If every switch fails, something solid must end the turn of a gear wheel before the angle sensor behind it is forced past its own stops. Heights are measured from the inner face of the aluminium gear plate that carries the piece.
- Plate: 8 mm thick, with a reamed 12 mm hole 27 mm from the wheel's axis.
- Wheel: its face lies at 10.5 mm and has an arc groove, 6.6 mm wide and 4 mm deep, centred on the same 27 mm radius. The groove's ends are the stops.
- The wheel arrives slowly with up to 40 N m, which is 1.5 kN at the groove.
- The piece must never touch the groove in normal running.
- 400 a year.

The groove admits only a slim nose, while the plate is soft and 10 mm away, so the post is stepped. It is turned complete from free-cutting steel bar.

- Nose: 6 mm in diameter, with 0.3 mm of play on each side and 0.5 mm above the groove's floor. It thickens 1 mm off the wheel's face. The force acts about 2.75 mm from that root: 1,480 x 2.75 / 21.2 = 192 MPa.
- Body: 16 mm in diameter, with a shoulder that lies flat on the plate and resists tipping.
- Spigot: 12.03 mm, pressed into the reamed hole. It stops 0.3 mm short of the plate's outer face.

A straight 6 mm pin from the plate would have a lever of about 12 mm and more than four times the stress.

The part in build123d (millimetres):

```python
"""Hard stop post. Its nose runs in the output wheel's groove, and ends the turn before the potentiometer's own stops do.
The plate's inner face is at z = 25.5 here, and the nose points down from it to the wheel's face at z = 15."""

from build123d import *

PLATE_A = (25.5, 33.5)
OUTPUT_WHEEL = (5, 15)
SPIGOT_TIGHT = 0.03
HARD_STOP, STOP_POST = (27, 6, 280, 4), (16, 12)  # radius, nose, swing, depth; body, spigot


def outline(points, plane=Plane.XY):
    """A closed outline; a third number at a point rounds that corner."""
    with BuildSketch() as sketch:
        Polygon(*[p[:2] for p in points], align=None)
        for x, y, radius in (p for p in points if len(p) > 2):
            fillet(sketch.vertices().sort_by_distance((x, y, 0))[0], radius)
    face = sketch.face()
    return plane * (face if face.normal_at().Z > 0 else -face)


def turned(points):
    """Revolves a half section of (radius, z) points."""
    revolve(outline(points, Plane.XZ), Axis.Z)


def stop_post_section():
    (a0, a1), nose, body, spigot = PLATE_A, HARD_STOP[1] / 2, STOP_POST[0] / 2, (STOP_POST[1] + SPIGOT_TIGHT) / 2
    tip, root = OUTPUT_WHEEL[1] - HARD_STOP[3] + 0.5, OUTPUT_WHEEL[1] + 1
    return [(0, tip), (nose - 0.4, tip), (nose, tip + 0.4), (nose, root), (body, root + 1.5), (body, a0), (spigot, a0), (spigot, a1 - 0.9), (spigot - 0.4, a1 - 0.3), (0, a1 - 0.3)]


with BuildPart() as stop:
    turned(stop_post_section())

result = stop.part
```
